- Holds a micro drone's battery and is also the foot the drone stands on. The drone weighs about 0.1 kg, so grams count.
- Datum: the middle of the tray's underside; mm.
- Battery: 22 × 58 × 15, 35 g, changed by hand from the tail without tools.
- The drone's underside is 22 up. It can take 2 mm screws at 16 and 21.5 on either side, on the cross axis.
- Landing seat: 25.8 × 64.2 inside, with upright walls 8 high, then a funnel up to 18 that flares 10 to each side.
- A 5 mm magnet under the seat's middle holds a steel disc, 8 × 0.5, on the tray.
- Hard landings: 10 g.
- Six a year.

A tray with thin walls and spring catches, six a year, suits sintered PA12: it is light, bends without breaking and needs no mould.

The outside is 24.6 × 63 mm, which leaves 0.6 mm all round in the seat. Side walls only 6.3 mm high keep it light; one band, 24 mm long, goes over the battery. Two ears at 20.5 mm height pass above the funnel and take the four screws.

The battery slides in from the tail past two catches. They are sloped both ways, so a firm pull frees it. Slits under them leave arms 1 mm thick and about 8 mm long. A deflection of 0.8 mm strains them 1.5 × 1 × 0.8/8² = 1.9 %, which PA12 takes repeatedly. A 10 g landing pulls with 3.4 N, against an estimated 10 N to release.

The steel disc is glued into a recess, with 0.8 mm of floor between it and the battery.

CAD program (FreeCAD, mm):

```python
"""Battery tray. The battery goes in from the tail, past two catches that slope both ways and let go at about 10 N; two ears hang the tray under the drone."""

import FreeCAD as App
import Part
from FreeCAD import Vector

UP = Vector(0, 0, 1)
DOWN = Vector(0, 0, -1)
SIDES = (-1, 1)  # toward -x, toward +x
CLEARANCE = {1.4: 1.6, 2: 2.4, 3: 3.4, 4: 4.5, 5: 5.5, 6: 6.6}
KEEPER = (8, 0.5)
GLUE_PLAY = 0.3
RING_Z = (22, 27)
LUG_SCREWS = [(s * x, 0) for s in SIDES for x in (16, 21.5)]
CELL, TRAY_T, TRAY_FLOOR, EAR_T = (22, 58, 15), 1, 1.3, 1.5  # the floor parts the keeper from the cell
PRINT_PLAY, CATCH, CATCH_ARM = 0.3, 0.8, 8
TRAY_HALF = (CELL[0] / 2 + PRINT_PLAY + TRAY_T, CELL[1] / 2 + 2.5)
TRAY_TOP = TRAY_FLOOR + CELL[2] + PRINT_PLAY + TRAY_T


def on_z(z, points):
    return [Vector(x, y, z) for x, y in points]


def block(x, y, z):
    """A box between two values of x, y and z; one number stands for plus and minus."""
    spans = [v if isinstance(v, tuple) else (-v, v) for v in (x, y, z)]
    return Part.makeBox(*(abs(b - a) for a, b in spans), Vector(*(min(v) for v in spans)))


def rod(points, way, d, length):
    return [Part.makeCylinder(d / 2, length, p, way) for p in points]


x, y, end, top = CELL[0] / 2 + PRINT_PLAY, CELL[1] / 2, TRAY_HALF[1], TRAY_TOP - TRAY_T
body = [block(x + TRAY_T, 12, (0, TRAY_TOP))]
for s in SIDES:
    body.append(block((s * (x - 0.5), s * (x + TRAY_T + 0.5)), 3.5, (top, RING_Z[0])))
    body.append(block((s * x, s * 24.5), 3.5, (RING_Z[0] - EAR_T, RING_Z[0])))
tray = block(*TRAY_HALF, (0, TRAY_FLOOR + 5)).multiFuse(body).removeSplitter()
tray = tray.cut(block(x, (-y - PRINT_PLAY, end), (TRAY_FLOOR, top)))
tray = tray.cut(block(x + TRAY_T, (y + 1 - CATCH_ARM, end), (TRAY_FLOOR, TRAY_FLOOR + 0.8)))  # slits that free the catches' arms

catches = []
for s in SIDES:
    profile = on_z(TRAY_FLOOR + 0.8, [(s * u, v) for u, v in ((x, y), (x, end), (x - CATCH, y + 0.9), (x - CATCH, y + 0.6))])
    catches.append(Part.Face(Part.makePolygon(profile + profile[:1])).extrude(UP * 4.2))
tray = tray.multiFuse(catches).removeSplitter()

holes = rod(on_z(RING_Z[0], LUG_SCREWS), DOWN, CLEARANCE[2], EAR_T)
holes += rod([Vector(0, 0, 0)], UP, KEEPER[0] + GLUE_PLAY, KEEPER[1])
for hole in holes:
    tray = tray.cut(hole)

result = tray.removeSplitter()
Part.show(result)
```
